The first pinion of a servo's gear train sits on the motor's shaft. Heights are from the motor's face.
- Shaft: 1.5 mm, its end knurled to 1.6 mm, tip at 4.2 mm. The motor's nose reaches 1.5 mm.
- It drives a wheel of 49 teeth, module 0.3, 20° pressure angle, profile shift -0.35, on an axis 9 mm away. The wheel's teeth lie between 2.5 and 3.6 mm.
- A fixed pocket of 4.8 mm bore surrounds it, closed at 4.6 mm.
- Stall torque is 5.2 mN m; it runs at 14,300 rpm and reverses constantly.
- It must never slip on the shaft, and is fitted with a bench press.
- Yearly need: 100,000.

The 9 mm centres and module 0.3 call for 60 teeth together, which leaves 11 for the pinion. A profile shift of +0.35 balances the wheel's -0.35, so the centres stay standard, and it keeps so small a pinion's flanks nearly free of undercut. Its tips measure 4.1 mm and clear the pocket.

I make it in free-cutting brass, drilled and parted off the bar and then hobbed. A plastic pinion this small would creep round a press fit and lose its grip. The bore is 1.45 mm, so it holds on the plain shaft and the knurl bites into it. A 0.1 mm chamfer at one end starts it on the shaft.

It is 2.5 mm long and runs from 1.7 to 4.2 mm above the motor's face. That clears the nose by 0.2 mm and overlaps the wheel by at least 0.5 mm on both sides, so the motor's height need not be exact. The tooth load is only 5.2 / 1.65 = 3.2 N.

The part in build123d (millimetres):

```python
"""Motor pinion. z = 0 is its chamfered end, which faces the motor and stands 1.7 mm above the motor's face."""

from math import acos, cos, degrees, pi, radians, tan
from typing import NamedTuple
from build123d import *

LEAD_IN = 0.2


class Teeth(NamedTuple):
    """Shift, head, foot and thinning are in modules. The flank runs from foot under the shifted pitch circle to head above it."""
    count: int
    module: float
    shift: float
    head: float
    foot: float
    thinning: float  # this gear's share of the backlash
    pressure_angle: float = 25

    @property
    def pitch_r(self):
        return self.count * self.module / 2

    @property
    def tip_r(self):
        return self.pitch_r + (self.shift + self.head) * self.module

    @property
    def foot_r(self):
        return self.pitch_r + (self.shift - self.foot) * self.module


MOTOR_PINION = Teeth(11, 0.3, 0.35, 1, 0.95, 0.08, 20)
PINION_L = 2.5
PINION_BORE = 1.45


def level(z, x=0):
    return Plane(origin=(x, 0, z))


def gear_outline(teeth, z=0, turn=0):
    """Involute teeth, with one arc from flank to flank as the root; unturned, a tooth points along +x."""
    alpha = radians(teeth.pressure_angle)
    base_r = teeth.pitch_r * cos(alpha)
    start_r = max(base_r, teeth.foot_r)
    half_at_base = (pi / 2 + 2 * teeth.shift * tan(alpha) - teeth.thinning) / teeth.count + tan(alpha) - alpha

    def flank(r, middle, side):
        roll = acos(min(base_r / r, 1))
        return Vector(r, 0).rotate(Axis.Z, middle + side * degrees(half_at_base - tan(roll) + roll))

    radii = [start_r + (teeth.tip_r - start_r) * share for share in (0, 0.15, 0.4, 0.7, 1)]
    step, foot = 360 / teeth.count, flank(teeth.foot_r, 0, 1)
    with BuildLine() as tooth:
        for side in (-1, 1):
            Spline([flank(r, 0, side) for r in radii])
            if teeth.foot_r < start_r:
                Line(flank(teeth.foot_r, 0, side), flank(start_r, 0, side))
        RadiusArc(flank(teeth.tip_r, 0, -1), flank(teeth.tip_r, 0, 1), -teeth.tip_r)
        TangentArc(foot, flank(teeth.foot_r, step, -1), tangent=-foot.rotate(Axis.Z, -degrees(acos(base_r / start_r))))
    with BuildSketch(level(z)) as outline:
        make_face([edge.rotate(Axis.Z, turn + k * step) for k in range(teeth.count) for edge in tooth.edges()])
    return outline.sketch


with BuildPart() as pinion:
    extrude(gear_outline(MOTOR_PINION), amount=PINION_L)
    Hole(PINION_BORE / 2)
    chamfer(pinion.edges().filter_by(GeomType.CIRCLE).filter_by(lambda e: abs(e.radius - PINION_BORE / 2) < 1e-3).sort_by(Axis.Z)[0], LEAD_IN / 2)

result = pinion.part
```
